Please design the rod that carries an air cylinder's force to the load. Take its front face as datum.

The piston's front face lies 54 mm back. The piston has a 10 mm hole through a 6.5 mm web, countersunk at 60 degrees to 14 mm on the far side. It must never come loose: each outward stop pulls on this joint with up to 8.5 kN, and inward stops push as hard.

In between, the rod slides in a 16 mm aluminium bearing and through a rubber seal, to fit 16 f8. With the rod drawn in, the seal's first lip is 7.8 mm behind the datum. During assembly the seal is pushed on over the front end; its tightest lip is 15.4 mm across when free.

An M8 stud screws 13 mm into the front, and a 14 mm spanner holds the rod meanwhile. Expect oil mist, dust and five million double strokes. Quantity: 50,000 a year.

Five million strokes through rubber call for a hard, smooth surface, so I take C45 bar, turn it, grind it to 15.92 mm and hard chrome it to 15.96 mm.

The rear end steps down to a 10.03 mm tenon, a light press in the piston. It starts about 1.6 mm longer than the web, and that metal is riveted to fill the countersink. This leaves no thread to work loose. The tenon is the weakest section, at 8,500 / 79 = 108 MPa. The shoulder takes the inward blows.

At the front, a 30 degree ramp brings the end down to 14.2 mm, so it enters under the free seal lips. The two spanner flats also run out in 30 degree ramps. They end 7.7 mm back, just short of the seal when the rod is in. The M8 thread is tapped 15 mm deep for the stud's 13 mm, in a hole drilled 19 mm deep.

CAD program (CadQuery, mm):

```python
"""Piston rod."""

from math import pi, radians, tan
import cadquery as cq

STROKE = 30
TRAVEL = STROKE + 0.3  # between the stops, so that five turned lengths of +-0.05 leave 30 to 31
EDGE = 0.3  # broken edges
RAMP_ANGLE = 30  # slopes that a seal passes
COLLAR_DEPTH = 0.5
COLLAR_LENGTH = 16.2
BEARING_D = 16
PISTON_DEPTH = COLLAR_DEPTH + COLLAR_LENGTH
PISTON_WEB = 6.5
PISTON_HOLE_D = 10
ROD_D = BEARING_D - 0.08  # ground size; 20 um of chrome bring it to 16 f8
ROD_STANDOUT = 7  # when drawn in
ROD_LENGTH = ROD_STANDOUT + TRAVEL + PISTON_DEPTH
ROD_RAMP = 1.5
FLATS_WIDTH = 14
FLATS_LENGTH = 6
ROD_THREAD_D = 8  # M8 x 1.25
ROD_THREAD_DEPTH = 13
ROD_TAP_DEPTH = ROD_THREAD_DEPTH + 2
ROD_CORE_D = 6.8
ROD_DRILL_DEPTH = 19
DRILL_ANGLE = 140
TENON_D = PISTON_HOLE_D + 0.03  # pressed into the piston
RIVET_HEAD_D = 14
RIVET_HEAD_ANGLE = 60  # a deep countersunk head, which takes the blow at the end of every outward stroke
RIVET_HEAD_SLOPE = tan(radians(RIVET_HEAD_ANGLE / 2))
RIVET_HEAD_HEIGHT = (RIVET_HEAD_D - TENON_D) / 2 / RIVET_HEAD_SLOPE


def turned(*points):
    """A solid revolved about z, from (diameter, z) corners."""
    return cq.Workplane("XZ").polyline([(d / 2, z) for d, z in points]).close().revolve(360, (0, 0, 0), (0, 1, 0))


def tenon_length():
    """The rod's tenon before riveting: through the piston's web, and the metal for the head."""
    rise = (RIVET_HEAD_D - TENON_D) / 2
    head = pi * rise * RIVET_HEAD_HEIGHT * (TENON_D / 2 + rise / 3)
    lead_in = pi * EDGE**2 * (TENON_D / 2 - EDGE / 3)
    return PISTON_WEB + (head + lead_in) / (pi * TENON_D**2 / 4)


riveted = True

end = -ROD_LENGTH - (PISTON_WEB if riveted else tenon_length())
slope = tan(radians(RAMP_ANGLE))
if riveted:
    tip = [(TENON_D, end + RIVET_HEAD_HEIGHT), (RIVET_HEAD_D, end)]
else:
    tip = [(TENON_D, end + EDGE), (TENON_D - 2 * EDGE, end)]
rod = turned((0, 0), (ROD_D - 2 * ROD_RAMP * slope, 0), (ROD_D, -ROD_RAMP), (ROD_D, -ROD_LENGTH), (TENON_D, -ROD_LENGTH), *tip, (0, end))

# Tapped end
rod = rod.faces(">Z").workplane(origin=(0, 0, 0)).cskHole(ROD_THREAD_D, ROD_THREAD_D + 2 * EDGE, 90, depth=ROD_TAP_DEPTH)
point = ROD_CORE_D / 2 / tan(radians(DRILL_ANGLE / 2))
rod = rod.cut(turned((0, 0), (ROD_CORE_D, 0), (ROD_CORE_D, -ROD_DRILL_DEPTH), (0, -ROD_DRILL_DEPTH - point)))

# Spanner flats, which run out in ramps for the rod seal
flat = (
    cq.Workplane("YZ")
    .polyline([
        (FLATS_WIDTH / 2, 0),
        (FLATS_WIDTH / 2, -FLATS_LENGTH),
        (ROD_D, -FLATS_LENGTH - (ROD_D - FLATS_WIDTH / 2) / slope),
        (ROD_D, 0),
    ])
    .close()
    .extrude(ROD_D, both=True)
)
rod = rod.cut(flat).cut(flat.mirror("XZ"))

result = rod
```
